A camera head turns endlessly under a robot's belly, and this fixed part carries it. Datum: belly plane and pan axis. Four M6 bolts enter the belly from below on a 118 mm square, round a 48 mm cable well that can collect water.

The head's fixed shaft comes from below: 28 mm spigot, 58 mm flange 7 thick, four M4 threads on a 48 mm circle. A slip ring stands on top with a 44 mm gasket and three M3 screws on a 35 mm circle. A turning disc, 122 mm across, closes the part at 49 to 55 mm below the belly; a 58 mm tube turns above it. The head weighs 6.4 kg and loads the part with about 20 N m at an end impact. Another 2 kg of fixed sensors must find a place on its side. Make 100 a year, for spray and dust.

The part is an upturned cup. A 9 mm top carries the shaft, and a drum, 136 mm outside and 124 inside, surrounds the turning disc with a 1 mm gap. That gap keeps most spray out without rubbing.

It is milled from 6061-T6 plate in three set-ups, tumbled and powder coated. The 28 mm bore, the face under the top that the shaft's flange bears on, and the M3 threads are masked: the spigot has only 0.04 mm of play in its bore, and a coat would take over 0.1 mm off it. A 6 mm flange, 148 mm square, takes the four M6 bolts outside the drum, where a key reaches them from below. The M4 heads for the shaft sink into the top, so that the slip ring's gasket lies flat over them.

Water in the cable well would stand round the slip ring. Two channels in the top, 8 mm wide and 2.5 deep, lead it from the gasket's edge to the flange's edge.

For the further sensors the drum has one flat, 80 mm wide, with four M3 threads 24 mm apart. The wall there is 8 mm or more, enough for 6 mm of thread.

The model, in CadQuery:

```python
"""Pan base."""

import cadquery as cq

PITCH = {2.5: 0.45, 3: 0.5, 4: 0.7, 5: 0.8, 6: 1, 8: 1.25, 10: 1.5}
CLEAR = {3: 3.4, 4: 4.5, 5: 5.5, 6: 6.6, 8: 9, 10: 11}
COUNTERBORE = {4: 8, 5: 9.5}
LEAD_IN = 0.5
HEAD_BOLTS = [(i * 59, j * 59) for i in (1, -1) for j in (1, -1)]
FLANGE, FLANGE_T, DRUM_D, DRUM_H, FLAT_X, FLAT_W = 148, 6, 136, 55, 70, 80
FLAT_HOLES = [(i * 12, z) for i in (1, -1) for z in (-18, -42)]
FLAT_THREAD = 6
RING_FLANGE = (44, 2.4)
DRAIN_W, DRAIN_H = 8, 2.5  # two channels in the base's top empty the cable well
WELL_D, WELL_TOP, SHAFT_SPIGOT, SHAFT_PCD, RING_PCD = 124, 9, 28, 48, 35


def facing_x(x, sign=1):
    """A face that looks along x: its x is sign times the piece's y, its y the piece's z."""
    return cq.Plane((x, 0, 0), (0, sign, 0), (sign, 0, 0))


def tapped(plane, points, d, depth):
    """Blind threads, drilled three pitches deeper."""
    core, drilled = round(d - PITCH[d], 1), depth + 3 * PITCH[d]
    thread = (
        cq.Workplane("XZ")
        .polyline([
            (0, 0),
            (d / 2, 0),
            (d / 2, -depth),
            (core / 2, -depth),
            (core / 2, -drilled),
            (0, -drilled - 0.3 * core),
        ])
        .close()
        .revolve(360, (0, 0), (0, 1))
        .val()
    )
    return cq.Workplane(plane).pushPoints(points).eachpoint(lambda loc: thread.moved(loc), True)


DRAIN_L = (FLANGE - RING_FLANGE[0]) / 2
DRAIN_R = (RING_FLANGE[0] + DRAIN_W + DRAIN_L) / 2  # each channel starts at the slip ring's gasket, and runs out at the edge

flange = cq.Workplane("XY").rect(FLANGE, FLANGE).extrude(-FLANGE_T).edges("|Z").fillet(4)

drum = (
    cq.Workplane("XY")
    .circle(DRUM_D / 2)
    .extrude(-DRUM_H)
    .moveTo(-FLAT_X / 2, 0)
    .rect(FLAT_X, FLAT_W)
    .extrude(-DRUM_H)
)
drum = drum.edges("|Z").edges("<X").fillet(2)
drum = (
    drum.edges("|Z")
    .edges(cq.selectors.BoxSelector((-FLAT_X + 5, -FLAT_W, -DRUM_H), (0, FLAT_W, 0)))
    .fillet(10)
)

well = cq.Workplane("XY", origin=(0, 0, -DRUM_H)).circle(WELL_D / 2).extrude(DRUM_H - WELL_TOP)

base = flange.union(drum).cut(well)

# shaft spigot's bore, with its lead-in
base = base.pushPoints([(0, 0)]).hole(SHAFT_SPIGOT)
base = base.edges(
    cq.selectors.BoxSelector(
        (-SHAFT_SPIGOT, -SHAFT_SPIGOT, -WELL_TOP - 1),
        (SHAFT_SPIGOT, SHAFT_SPIGOT, -WELL_TOP + 1),
        boundingbox=True,
    )
).chamfer(LEAD_IN)

base = (
    base.polarArray(SHAFT_PCD / 2, 45, 360, 4)
    .cboreHole(CLEAR[4], COUNTERBORE[4], 4 + 0.5)
    .polarArray(RING_PCD / 2, 0, 360, 3)
    .hole(3)
    .pushPoints(HEAD_BOLTS)
    .hole(CLEAR[6])
)

base = base.cut(tapped(facing_x(-FLAT_X, -1), FLAT_HOLES, 3, FLAT_THREAD))

drains = (
    cq.Workplane("XY")
    .polarArray(DRAIN_R, 0, 90, 2)
    .slot2D(DRAIN_L + DRAIN_W, DRAIN_W)
    .extrude(-DRAIN_H)
)

result = base.cut(drains)
```
